- Sits on a robot's elbow shaft, between a taper roller bearing and the nut that clamps the whole joint.
- Datum: the arm's middle plane, z outward along the shaft.
- Bearing: inner ring 80 mm bore, outer face at z = 134.25.
- Shaft: 79.98 mm up to z = 219, then M75 × 2 up to z = 240, then at most 60 mm up to its end at z = 324.
- Lock nut: 98 mm across, 13 high, seated at z = 226.
- Shaft seal: 100 × 140 × 12, fixed in the lower arm from z = 171 to 183; its lip runs on this part. The lower arm's face is at z = 185.
- A rod eye swings beyond z = 263.
- Takes the nut's full clamping force. The joint swings 140°, at up to 170°/s.
- Oil mist and press-shop dust outside, grease inside.
- 150 a year.

One sleeve does three things here: it passes the nut's force to the bearing's inner ring, carries the seal and shields both from dirt.

The inner end is 100 mm outside, as the seal asks, and bored 80.05 mm to slide over the shaft. Its section is 2820 mm², so each 10 kN of clamping presses it with only 3.5 MPa.

From z = 188 the outside grows to 130 mm. This flange stands 3 mm off the lower arm's face and covers the seal's lip. It ends at z = 240, well clear of the rod eye. A 114 mm recess, 14 mm deep, takes in the whole nut. The price is that the nut needs a castellated socket, because a hook spanner can't reach its rim. The shaft stands 85 mm out of the nut, and the socket's teeth should grip the nut's full 13 mm, which makes 98 mm, so this socket must be a tube at least 100 mm deep inside, measured from the teeth's tips.

Lip speed is only 50 mm × 2.97 rad/s = 148 mm/s, but unhardened C45, at about 200 HB, is too soft for a lip with dust about: it would wear a groove and leak. The sleeve is turned and bored from tube, induction hardened to at least 55 HRC from z = 168 to 185, and then ground there, where the lip runs.

The model, in FreeCAD:

```python
"""Elbow sleeve."""

import FreeCAD as App
import Part
from FreeCAD import Vector

LEAD = 1  # lead-in chamfers
ELBOW_BEARING_BORE, ELBOW_BEARING_WIDTH = 80, 28.25  # 30216
EAR_FACE = 185
EAR_CUP = 106
ELBOW_CONE, ELBOW_COLLAR, ELBOW_NUT_Z, ELBOW_SLEEVE_END = EAR_CUP + ELBOW_BEARING_WIDTH, 100, 226, 240


def half_section(points):
    """The face of a round piece, through (radius, z)."""
    corners = [Vector(r, 0, z) for r, z in points]
    return Part.Face(Part.makePolygon(corners + corners[:1]))


collar, rim = ELBOW_COLLAR / 2, 130 / 2
bore, recess = (ELBOW_BEARING_BORE + 0.05) / 2, 114 / 2
shoulder = EAR_FACE + 3

outside = [
    (collar - LEAD, ELBOW_CONE),
    (collar, ELBOW_CONE + LEAD),
    (collar, shoulder),
    (rim - LEAD, shoulder),
    (rim, shoulder + LEAD),
    (rim, ELBOW_SLEEVE_END - LEAD),
    (rim - LEAD, ELBOW_SLEEVE_END),
]
inside = [
    (bore + LEAD, ELBOW_CONE),
    (bore, ELBOW_CONE + LEAD),
    (bore, ELBOW_NUT_Z - LEAD),
    (bore + LEAD, ELBOW_NUT_Z),
    (recess, ELBOW_NUT_Z),
    (recess, ELBOW_SLEEVE_END - LEAD),
    (recess + LEAD, ELBOW_SLEEVE_END),
]

section = half_section(outside + inside[::-1])
result = Part.makeSolid(section.revolve(Vector(0, 0, 0), Vector(0, 0, 1), 360))
Part.show(result)
```
